The hammer's tilt linkage has two flat rockers, and each ends in an eye at both ends. Design that eye.

- The eyes of a rocker are 540 mm apart. An S355 bar, 80 × 20 mm, joins them in their mid-plane.
- The pin's end is 60 mm in diameter and 29.5 mm long, behind a 70 mm shoulder. A cap 100 mm across, with one bolt, must clamp the eye against that shoulder.
- On the inner side a thrust washer, 130 mm outside, runs against the eye.
- Load: up to an estimated 210 kN pushing along the bar, when the tilt cylinder is pulled against its end stop. In work the bar is also pulled, with less. Hammer vibration comes on top.

Four eyes per machine, 160 a year, working in rock dust.

For the cap to clamp the eye and not the pin's end, the eye must be longer than its 29.5 mm seat. I make it 30 mm, which leaves 0.5 mm for the cap to close on.

The 60 mm bore is smaller than the shoulder, so the pin's step locates the eye without a spacer. Outside it is 130 mm, the same as the thrust washer, which then runs on a full face. Across the bore there remains (130 − 60) × 30 = 2,100 mm², so even a pull of 210 kN would give only 100 MPa. The bar beside it sees 131 MPa, so the eye is not the weak place. Pressure on the pin is 210,000 / (60 × 29.5) = 119 MPa; that is acceptable for a clamped joint that does not turn.

S355 hollow bar is turned to a plain ring and welded to the bar. Fillets alone would be too weak. The eye stands only 5 mm proud of each face of the bar, which leaves room for two 5 mm fillets, each 86 mm long. At 210 kN they would see 210,000 / (2 × 86 × 3.5) = 349 MPa; about 250 MPa is the limit for a steady load, and here vibration comes on top. The bar's ends have no bevel, so I ask the bar's designer to bevel both of them from both faces, 9 mm deep at 45°, which leaves a 2 mm land in the middle. No rocker may be made from a bar without these bevels. On the eye they would cut into the washer's face, so the eye stays a plain ring. Bar and eye are welded right through, with the root gouged out before the second side is welded. The seam then carries no more than the bar's 131 MPa. Bores and faces are finished after welding, to hold the 540 mm and keep both bores parallel.

CAD program (build123d, mm):

```python
"""Rocker eye."""

import math
from collections import defaultdict
from build123d import *

EDGE = 1  # lead-in on bores and shaft ends
ROCKER_SEAT = 60
ROCKER_T = 30
ROCKER_EYE = 130
ON_FACE = (Align.CENTER, Align.CENTER, Align.MIN)
TWIST_DRILL = 25


def polar(r, angle, centre=(0, 0)):
    return centre[0] + r * math.cos(math.radians(angle)), centre[1] + r * math.sin(math.radians(angle))


def heading(a, b):
    return math.degrees(math.atan2(b[1] - a[1], b[0] - a[0]))


def belt(posts, closed=True):
    """Lines and arcs round posts: (x, y) is a corner, (x, y, r) a circle that is passed turning left, or right if r < 0."""
    posts = [(*p, 0)[:3] for p in posts]
    runs = []
    for a, b in zip(posts, posts[1:] + posts[:closed]):
        way = heading(a, b) - math.degrees(math.asin((b[2] - a[2]) / math.dist(a[:2], b[:2])))
        runs.append((polar(a[2], way - 90, a), polar(b[2], way - 90, b), way))
    edges = []
    for k, (start, end, way) in enumerate(runs):
        edges.append((start, end))
        post = posts[(k + 1) % len(posts)]
        if post[2] and (closed or k + 1 < len(runs)):
            next_start, _, next_way = runs[(k + 1) % len(runs)]
            turn = (next_way - way) % 360 - 360 * (post[2] < 0)
            edges.append((end, polar(post[2], way + turn / 2 - 90, post), next_start))
    return edges


def draw(edges):
    """A sketch bounded by lines (two points) and arcs (three)."""
    with BuildSketch() as sketch:
        add(Face(Wire([Edge.make_line(*edge) if len(edge) == 2 else Edge.make_three_point_arc(*edge) for edge in edges])))
    return sketch.sketch


def outline(posts):
    return draw(belt(posts))


def drill(holes):
    """Cuts holes in the part being built; a blind one ends in the drill's point, or flat if it is too wide for a twist drill."""
    patterns = defaultdict(list)
    for hole in holes:
        patterns[hole[2:]].append(Plane(hole.at, z_dir=hole.along))
    for (d, depth, blind, pitch, thread), mouths in patterns.items():
        r = (d - pitch) / 2
        wall = [(d / 2, 0), (d / 2, depth)] if thread in (0, depth) else [(d / 2, 0), (d / 2, thread), (r, thread), (r, depth)]
        section = Plane.XZ * outline([(0, 0), *wall, (0, depth + (blind and 2 * r <= TWIST_DRILL) * r / math.tan(math.radians(59)))]).face()
        with Locations(*mouths):
            add(Solid.revolve(section, 360, Axis.Z), mode=Mode.SUBTRACT)


def ring_about_z(points, mode=Mode.ADD, roots=()):
    """Revolves a section of (r, z) in the part being built; roots are (corner, radius)."""
    points = [p for k, p in enumerate(points) if p[0] or points[k - 1][0] or points[(k + 1) % len(points)][0]]
    with BuildSketch(Plane.XZ) as section:
        Polygon(*points, align=None)
        for corner, radius in roots:
            fillet(section.vertices().sort_by_distance(corner)[0], radius)
    revolve(section.sketch, axis=Axis.Z, mode=mode)


def finished(builder, **features):
    """The built part, with the features that its maker needs to know."""
    part = builder.part
    part.features = {"holes": (), **features}
    return part


def contour(steps, edge):
    """(r, z) along steps of (d, length), or (d, d, length) for a cone; both ends chamfered by edge (negative in a bore)."""
    points, z = [], 0
    for step in steps:
        for point in ((step[0] / 2, z), (step[-2] / 2, z + step[-1])):
            if point not in points[-1:]:
                points.append(point)
        z += step[-1]
    if edge and len(steps[0]) == 2 and steps[0][0]:
        points[:1] = [(points[0][0] - edge, 0), (points[0][0], abs(edge))]
    if edge and len(steps[-1]) == 2 and steps[-1][0]:
        points[-1:] = [(points[-1][0], z - abs(edge)), (points[-1][0] - edge, z)]
    return points


outside = [(ROCKER_EYE, ROCKER_T)]  # plain: the weld's bevels belong on the bar's ends
inside = [(ROCKER_SEAT, ROCKER_T)]
edge = EDGE
holes = ()
flats = ()
roots = ()

outer = contour(outside, edge)
inner = contour(inside, -edge) if inside else [(0, 0), (0, outer[-1][1])]
with BuildPart() as piece:
    ring_about_z([*outer, *inner[::-1]], roots=roots)
    for y, z0, z1 in flats:
        size = 2 * max(r for r, _ in outer)
        with Locations((0, y + math.copysign(size / 2, y), z0)):
            Box(size, size, z1 - z0, align=ON_FACE, mode=Mode.SUBTRACT)
    drill(holes)

result = finished(piece, outer=outer, inner=inner if inside else None, holes=holes, flats=flats)
```
